A twin glue cartridge hangs from the lower end of an air barrel, and this ring holds it there. The cartridge has a flange 42 mm across and 2 mm thick; below it, the two tubes measure 38.5 mm across together. The barrel ends in a male M44 x 1 thread, 7 mm long from its end face, and widens to 49 mm diameter at 9 mm from that face. When air pushes the plungers, the flange pulls on the ring with 400 N. Users change cartridges at the bench and may find the ring stuck with glue. One per machine, 300 a year.

The ring must pass the tubes yet catch the flange. A 39.5 mm mouth leaves 0.5 mm beside the tubes and a 1.25 mm ledge under the flange. The ledge's 160 mm² carry 400 N at 2.5 MPa, which is gentle on a plastic flange.

It is turned from 6061 tube, so little metal is bored away. The outside is 50 mm, chamfered to meet the barrel's shoulder, and the length of 12.7 mm stops 0.3 mm short of that shoulder. The nut therefore tightens on the flange and not on the barrel.

Above the ledge, a 4 mm relief gives the threading tool its run-out. About 5 mm of fine thread engages. A 3 mm hole in the side takes a pin spanner when glue has stuck the nut; it opens into the relief, clear of the nut's thread. With the nut tight, the barrel's thread stands behind the hole's upper half, 3 mm in from the outside, so the spanner's pin may be at most 2.5 mm long.

The part in FreeCAD (millimetres):

```python
"""Union nut. z runs up the barrel's axis; the barrel's end face is at z = 141, and the flange lies on the ledge at z = 139."""

import FreeCAD as App
import Part
from FreeCAD import Vector

NUT_D, NUT_THREAD, NUT_S, NUT_MOUTH, SPANNER_D = 50, 44, (137, 149.7), 39.5, 3
TWIN_S = (60, 139)
BACK = Vector(0, 1, 0)


def turned(profile):
    """Revolves corners (radius, z) about z."""
    points = [Vector(radius, 0, z) for radius, z in profile]
    face = Part.Face(Part.makePolygon(points + points[:1]))
    return face.revolve(Vector(0, 0, 0), Vector(0, 0, 1), 360)


r, thread, (low, high), seat = NUT_D / 2, NUT_THREAD / 2, NUT_S, TWIN_S[1]

# M44 x 1; the hole takes a pin spanner
nut = turned([
    (NUT_MOUTH / 2, low),
    (r - 0.5, low),
    (r, low + 0.5),
    (r, high - 0.5),
    (r - 0.5, high),
    (thread, high),
    (thread, seat + 4),
    (thread + 0.2, seat + 4),
    (thread + 0.2, seat),
    (NUT_MOUTH / 2, seat),
])
nut = nut.cut(Part.makeCylinder(SPANNER_D / 2, r - thread + 0.5, Vector(0, -r, seat + 2), BACK))

result = nut
Part.show(result)
```
